Inside a wheel hub, this part holds a motor's stator and a brake on a fixed 30 mm axle. z runs outward along the axle.

The part sits between a bearing's inner ring, 38 mm across, at z −48 and a washer, 35 mm across, at z −25. An 8 mm key in the axle, 20 mm long with round ends, stands 3 mm proud, centred at z −37. The stator has a 112 mm bore, z −45 to −15, and is slid on from the inboard side. The brake is 100 mm across and 26 deep, with its back at z −37 and three M4 holes on an 84 mm circle. A turning rotor hub, 52 mm across, begins at z −24.2.

Four motor cores and the brake's thin lead leave the axle through a 12 mm window at z −41, opposite the key. They are already in place when this part is pushed on from the outboard end.

Peak torque is 34 N m; the winding can lose 130 W. Four a carrier, 200 a year.

It is a round cup with a hub, so I turn it from 6061-T6. Aluminium leads the winding's 130 W toward the axle, and the bore and the stator's seat are cut in one chucking, which keeps the air gap even.

The seat is 111.94 mm, leaving 0.03 a side for glue over nearly the whole bore. A lip at z −15 stops the stator. The brake lies inside the same rim, in a 102 mm pocket, screwed to a 6 mm web. That leaves a rim of 5 mm.

The hub fills the space from z −48 to −25, so bearing and washer clamp it. Its bore is 30.03. The key takes 34 N m / 15 mm = 2.3 kN, about 63 MPa on its straight flank.

A 12 mm slot runs from the bore out through the rim, open on the inboard side up to z −35. The part can so slide home over the cores without threading them.

CAD program (build123d, mm):

```python
"""Stator carrier. Its slot is open on the inboard side: the leads are drawn into the axle first, and the carrier slides home over them."""

import math
from build123d import *

SHEET = 2
AXLE_D = 30
KEY = (8, 7)
INNER_BEARING = (30, 55, 13)
INNER_Z = -61
ROTOR_Z = -23
ROTOR_SHIM = 2
CARRIER_Z, CARRIER_WEB, STATOR_Z = INNER_Z + INNER_BEARING[2], (-43, -37), (-45, -15)
LEAD_Z = -41
LEAD_WINDOW = 12
STATOR_BORE = 112
BRAKE_D = 100
BRAKE_PCD = 84
BOND = 0.03
FOOT = (Align.CENTER, Align.CENTER, Align.MIN)
CUT = Mode.SUBTRACT


def rounded(points, radii):
    """A face through points; radii gives the corners that are rounded, by their index."""
    face = Face(Wire.make_polygon([(*p, 0) for p in points]))
    for k, r in radii.items():
        face = face.fillet_2d(r, [v for v in face.vertices() if math.dist((v.X, v.Y), points[k]) < 1e-6])
    return face


def pierce(plane, places, d, deep=SHEET + 2):
    """Round holes at places on a plane, to that depth on both sides of it."""
    with Locations(plane), Locations(*places):
        Cylinder(d / 2, 2 * deep, mode=CUT)


def spun(profile, radii=None):
    """The half section of a round piece from (radius, z) points, ready to revolve about z."""
    return Plane.XZ * rounded(profile, radii or {})


def circle_of(count, pcd, start=0):
    return [(pcd / 2 * math.cos(a), pcd / 2 * math.sin(a)) for a in (math.radians(start + k * 360 / count) for k in range(count))]


KEYWAY_TO = AXLE_D / 2 + 3.3
AXLE_BORE_END = LEAD_Z + LEAD_WINDOW / 2
CARRIER_HUB, CARRIER_TOP, CARRIER_BORE = 22, ROTOR_Z - ROTOR_SHIM, AXLE_D / 2 + 0.015
CARRIER_OUTSIDE = [(19, CARRIER_Z), (19, CARRIER_Z + 0.5), (CARRIER_HUB, CARRIER_Z + 0.5), (CARRIER_HUB, CARRIER_WEB[0]), (STATOR_BORE / 2 - 0.5, CARRIER_WEB[0]),
                   (STATOR_BORE / 2 - BOND, CARRIER_WEB[0] + 1), (STATOR_BORE / 2 - BOND, STATOR_Z[1]), (STATOR_BORE / 2 + 2, STATOR_Z[1]), (STATOR_BORE / 2 + 2, STATOR_Z[1] + 2)]
CARRIER_POCKET = [(BRAKE_D / 2 + 1, STATOR_Z[1] + 2), (BRAKE_D / 2 + 1, CARRIER_WEB[1]), (CARRIER_HUB, CARRIER_WEB[1]), (CARRIER_HUB, CARRIER_TOP)]
CARRIER_INSIDE = [(AXLE_D / 2 + 0.5, CARRIER_TOP), (CARRIER_BORE, CARRIER_TOP - 0.5), (CARRIER_BORE, CARRIER_Z + 0.5), (AXLE_D / 2 + 0.5, CARRIER_Z)]

with BuildPart() as carrier:
    revolve(spun(CARRIER_OUTSIDE + CARRIER_POCKET + CARRIER_INSIDE), Axis.Z)
    with Locations((KEYWAY_TO / 2, 0, CARRIER_Z)):
        Box(KEYWAY_TO, KEY[0], CARRIER_TOP - CARRIER_Z, align=FOOT, mode=CUT)
    with Locations((-STATOR_BORE / 2, 0, CARRIER_Z)):
        Box(STATOR_BORE, LEAD_WINDOW, AXLE_BORE_END - CARRIER_Z, align=FOOT, mode=CUT)
    pierce(Plane.XY.offset(CARRIER_WEB[0]), circle_of(3, BRAKE_PCD), 4.5, 7)

result = carrier.part
```
